The head of a glass manipulator tilts on two of these, one on each side. Measured outward from the head's middle, the steel block they stand on ends at 65 mm and has a 20 mm locating hole, 7 deep. The nose plate runs from 84 to 96, and a cap, let into a 50 mm hole in it, holds a dry bush, 35 bore, from 84 to 104.

The head is fitted from the front, through a 36 mm slot in each nose plate, before the caps go on. It may float a few tenths sideways but must not come out. Each side carries up to 18 kN, and the tilt covers 140°. Rain gets in. 300 a year.

Three steps follow from the neighbours. A 20 mm spigot, 6 long, finds the hole in the block. A 50 mm collar is welded there and ends at 83.7, so 0.3 mm is left to the nose plate on the way in, and to the cap after that. Then comes the journal: 34.95 mm for the bush, which also slips through the 36 mm slot.

The journal is 20.6 long and ends 0.3 outside the cap. A large washer on its end can then be screwed tight without clamping the cap. The M8 thread for it is 16 deep.

The load acts 10.3 mm out from the collar: 18,000 × 10.3 / 4,191 = 44 MPa, so weldable S355 is enough. The bush bears 26 MPa.

It is turned from bar, and the journal is finished after welding, so that both sides lie on one axis. Then it is zinc-plated against the rain; the journal's 34.95 mm is measured over the zinc.

The part in CadQuery (millimetres):

```python
"""Trunnion. It stands on its spigot's end: z = 0 lies 59 from the head's middle, and +z points outward."""

import math
import cadquery as cq

EDGE = 1  # lead-in chamfer of turned pieces
PITCH = {3: 0.5, 4: 0.7, 5: 0.8, 6: 1, 8: 1.25, 10: 1.5, 12: 1.75, 16: 2, 20: 2.5}
END_THREAD = {8: 16, 10: 22, 12: 26}  # depth of the thread in a pin's end
RUN = 0.05
NOSE_Y = 84
HOUSING_W = 130
TRUNNION = [(20, 6), (50, NOSE_Y - HOUSING_W / 2 - 0.3), (35 - RUN, 20.6)]


def tan(angle):
    return math.tan(math.radians(angle))


def length(steps):
    return sum(step[1] for step in steps)


def tap(body, size, top, depth):
    """A blind thread over its core hole, which goes three pitches deeper."""
    r = round(size - PITCH[size], 1) / 2
    bottom = top - depth - 3 * PITCH[size]
    core = (
        cq.Workplane("XZ")
        .polyline([(0, top), (r, top), (r, bottom), (0, bottom - r / tan(59))])
        .close()
        .revolve(360, (0, 0), (0, 1))
    )
    thread = cq.Workplane("XY", origin=(0, 0, top)).circle(size / 2).extrude(-depth)
    return body.cut(core).cut(thread)


def make_trunnion():
    (spigot_d, spigot_l), (collar_d, collar_l), (nose_d, _) = TRUNNION
    collar_top = spigot_l + collar_l
    top = length(TRUNNION)
    trunnion = (
        cq.Workplane("XZ")
        .moveTo(0, 0)
        .lineTo(spigot_d / 2 - EDGE, 0)
        .lineTo(spigot_d / 2, EDGE)
        .lineTo(spigot_d / 2, spigot_l)
        .lineTo(collar_d / 2 - EDGE, spigot_l)
        .lineTo(collar_d / 2, spigot_l + EDGE)
        .lineTo(collar_d / 2, collar_top - EDGE)
        .lineTo(collar_d / 2 - EDGE, collar_top)
        .lineTo(nose_d / 2, collar_top)
        .lineTo(nose_d / 2, top - EDGE)
        .lineTo(nose_d / 2 - EDGE, top)
        .lineTo(0, top)
        .close()
        .revolve(360, (0, 0), (0, 1))
    )
    return tap(trunnion, 8, top, END_THREAD[8])


result = make_trunnion()
```
